When the sampler's needle is pulled out of a vial, a flat plate above holds the vial back. This post carries that plate, 96 mm above a flat foot.

The needle passes through the plate 72 mm ahead of the post's axis. Pull-out pushes the plate up there with as much as 50 N. The hole in the plate clears the needle's holder by only 1.6 mm a side, so the plate must not swing round the post.

Plate and foot are 2.5 and 3 mm thick, and their holes can follow your pattern. They are fixed from above and from below, and the plate must come off for service. A sensor begins 10.5 mm ahead of the post's axis. The post stands in the open, where solvent drips. We need 150 a year.

A round bar faced to 96 mm is the simplest post. At 14 mm diameter it stays 3.5 mm clear of the sensor, and 50 × 72 / 240 gives 15 MPa where the end holes weaken it, so 6061 aluminium is enough.

The end joints matter more. Each end has one M4 thread, 10 mm deep, set 3 mm off the axis toward the needle. The plate tries to lift about the post's rear edge, and the offset lengthens the screw's lever from 7 to 10 mm. Its load is then about 50 × 79 / 10 = 400 N.

One screw cannot stop the plate turning, so two 3 mm pins are pressed into each end behind it, 6.8 mm apart. Play at a pin grows about twentyfold at the needle, so the holes are made in a jig, 0.02 mm under size.

The post is turned from drawn bar and anodised black against drips.

The part in FreeCAD (millimetres):

```python
"""Stripper post."""

import FreeCAD as App
import Part
from FreeCAD import Vector

UP = Vector(0, 0, 1)
DOWN = Vector(0, 0, -1)


def grid(xs, ys):
    return [(x, y) for x in xs for y in ys]


def both(value):
    return -value, value


PORT = 6.35  # 1/4-28 UNF flat-bottom fluid port
PITCH = {3: 0.5, 4: 0.7, 5: 0.8, 6: 1, PORT: 0.907}
CORE = {3: 2.5, 4: 3.3, 5: 4.2, 6: 5, PORT: 5.5}
tight = 0.02  # bores for pressed pins and bearings are this much under size
pin_d = 3
pin_in = 5.5
post_d = 14
post_h = 96
post_screw = 3
post_thread = 10
post_dowels = grid((-2.2,), both(3.4))  # two at each end clock the stripper


def level(points, z):
    return [Vector(px, py, z) for px, py in points]


def drill(shape, places, way, d, depth):
    """Holes from places into the face that looks along way."""
    return shape.cut([Part.makeCylinder(d / 2, depth, place, way * -1) for place in places])


def tap(shape, places, way, m, depth):
    """A blind thread, drilled three pitches deeper."""
    shape = drill(shape, places, way, m, depth)
    return drill(shape, places, way, CORE[m], depth + 3 * PITCH[m])


post = Part.makeCylinder(post_d / 2, post_h)
post = post.makeChamfer(0.3, [e for e in post.Edges if isinstance(e.Curve, Part.Circle)])

for z, way in ((0, DOWN), (post_h, UP)):
    post = tap(post, [Vector(post_screw, 0, z)], way, 4, post_thread)
    post = drill(post, level(post_dowels, z), way, pin_d - tight, pin_in + 1)

result = post
Part.show(result)
```
